Two round pockets in a robot's upper arm hold screw heads and a grease plug. Each needs a cover that a fitter can remove for a grease change and put back without tools beyond a simple hook. That is 600 covers a year.

Datum is the pocket's floor. The pocket is 74 mm in diameter and 18 deep. A groove in its wall, 75.6 mm in diameter, runs from 0.5 to 3.5 mm above the floor. Eight screw heads stand on a 54 mm circle, one every 45° starting at the bottom; the larger set is 18 mm across and 12 high. The grease plug is flush, in the centre.

The cover must not stand out of the pocket. Coolant splashes the arm, and what gets in must drain at the bottom. The arm swings fast, so the cover must not shake loose.

The groove near the floor invites a snap fit. I turn a cup from acetal, which bends without cracking and withstands coolant, and mill its wall into eight fingers.

The cup is 73.8 mm across and 17.8 high, so it lies 0.2 mm below the rim. Its disc is 4 mm thick, which leaves 1.8 mm over the tallest heads. Those heads reach a radius of 36 mm, further than the fingers' inside at 35.4. So 16 mm cutter gaps are placed at the heads, and the fingers stand between them.

Each finger is 1.5 mm thick and about 12 wide. Its barb stands 0.5 mm over the pocket's wall, so it bends that much on the way in: 1.5 × 1.5 × 0.5 / 11² = 0.9 % strain, which acetal takes repeatedly.

A 3.4 mm notch at the lower edge opens into a gap. It drains and vents the pocket and takes the hook.

The part in CadQuery (millimetres):

```python
"""Hub cap. Z runs from the pocket's floor out to its rim; the bottom, where the pocket drains, is at -Y."""

import cadquery as cq

LEAD_IN = 0.5
NOTCH_WIDTH = 3.4  # of the notch that vents the pocket and takes the hook

HUB_CAP_D, HUB_POCKET = 74, 18
HUB_GROOVE = (75.6, 0.5, 3.5)  # the cap's barbs snap into it: diameter, and its two edges over the floor
J2_OUTPUT_SCREWS = 8  # the larger set: the heads stand on the pocket's floor, and the cap has a gap at each
C = LEAD_IN

HUB_CAP_HIGH, HUB_CAP_DISC, FINGER_THICK, FINGER_GAP, BARB = HUB_POCKET - 0.2, 4, 1.5, 16, 0.5
_r, _under = HUB_CAP_D / 2 - 0.1, HUB_CAP_HIGH - HUB_CAP_DISC
HUB_CAP = [
    (0, _under),
    (_r - FINGER_THICK, _under),
    (_r - FINGER_THICK, 0),
    (_r - 0.3, 0),
    (HUB_CAP_D / 2 + BARB, HUB_GROOVE[2] - BARB - 0.4),
    (HUB_CAP_D / 2 + BARB, HUB_GROOVE[2] - BARB),
    (_r, HUB_GROOVE[2] + 0.1),
    (_r, HUB_CAP_HIGH - C),
    (_r - C, HUB_CAP_HIGH),
    (0, HUB_CAP_HIGH),
]

cap = cq.Workplane("XZ").polyline(HUB_CAP).close().revolve(360, (0, 0, 0), (0, 1, 0))

# Vent and pull notch
u0, u1 = _r - 2.5, _r + 3
notch = (
    cq.Workplane("XY", origin=(0, 0, HUB_CAP_HIGH - HUB_CAP_DISC - 0.5))
    .center(0, -(u0 + u1) / 2)
    .slot2D(u1 - u0 + NOTCH_WIDTH, NOTCH_WIDTH, 90)
    .extrude(HUB_CAP_DISC + 1.5)
)

# Gap between fingers
gaps = (
    cq.Workplane("XY", origin=(0, 0, -0.2))
    .polarArray(_r - 1, 0, 360, J2_OUTPUT_SCREWS)
    .circle(FINGER_GAP / 2)
    .extrude(_under + 0.2)
)

result = cap.cut(notch).cut(gaps)
```
